A gas strut opens each locker door of a delivery robot and also stops it when it is fully open. Design the fitting that joins the strut to the door's 1.5 mm aluminium sheet. The strut's 4 mm pin stands parallel to the hinge, 100 mm along the door from the hinge line and 48.5 mm in from the door's outside face; the strut's fork has a 2.6 mm gap. If someone knocks the open door, the strut pulls with 540 N: about 460 N along the door toward the hinge and 285 N away from the door. The outside must show no fastener. The yearly number is 600, and the fitting gets wet when the door is open.

The strut always moves in one plane, square to the hinge. A flat plate lying in that plane takes the pull edge-on, so 2 mm 5052 is stiff enough, and it fits the fork's 2.6 mm gap. At the pin 540 N bears on 4 x 2 mm with 68 MPa.

The pin stands 47 mm above the door's sheet, so the pull along the door tips the lug with 460 N × 47 mm = 22 N m. To spread that over thin sheet the plate widens from a narrow rounded head to a root 120 mm long.

Along the root a foot is bent over, 16 mm wide, and spot-welded to the inside of the door, so nothing shows outside. Being the same alloy as the door, it can be welded first and coated with it. The pin's hole is 4.2 mm, which lets it turn freely.

The model, in build123d:

```python
"""Strut lug. Spot-welded into a door, whose outside is y = 0; x runs along the robot from its middle, so the hinge line lies at x = -230."""

from build123d import *

BOX_HALF = 215
SKIN_T = 1.5
HINGE_X = 207.5
HINGE_Y = -230
FITTING_T = 2
STRUT_ARM = (41, 100)
STRUT_PIN = 4
STRUT_FOOT = (-190, -70)


def bend_section(t, r, height):
    """Section of a right-angle bend that starts at the origin and rises to height."""
    with BuildSketch() as sketch:
        with Locations((0, r + t)):
            Circle(r + t)
            Circle(r, mode=Mode.SUBTRACT)
        Rectangle(r + t, r + t, align=Align.MIN, mode=Mode.INTERSECT)
        with Locations((r, r + t)):
            Rectangle(t, height - r - t, align=Align.MIN)
    return sketch.sketch


def flange(edge, outward, t, height, width, r=None, up=(0, 0, 1)):
    """Feature: a flange bent up from the sheet's edge; edge is the middle of that edge, on the face away from the bend."""
    extrude(Plane(edge, x_dir=outward, z_dir=Vector(outward).cross(Vector(up))) * bend_section(t, r or t, height), width / 2, both=True)


def cut(d, spots):
    """Sketch feature: round holes."""
    with Locations(*spots):
        Circle(d / 2, mode=Mode.SUBTRACT)


STRUT_EYE = Vector(HINGE_X - STRUT_ARM[0], HINGE_Y + STRUT_ARM[1])

t, (front, rear), x, y = FITTING_T, STRUT_FOOT, STRUT_EYE.Y, BOX_HALF - STRUT_EYE.X
root = SKIN_T + 2 * t
with BuildPart() as lug:
    with BuildSketch() as plate:
        Polygon((front, root), (rear, root), (rear, root + 6), (x + 6, y + 7), (x - 6, y + 7), (front, root + 6), align=None)
        fillet(plate.vertices().group_by(Axis.Y)[-1], 6)
        cut(STRUT_PIN + 0.2, [(x, y)])
    extrude(amount=t)
    flange(((front + rear) / 2, root, 0), (0, -1, 0), t, 16, rear - front)

result = lug.part
```
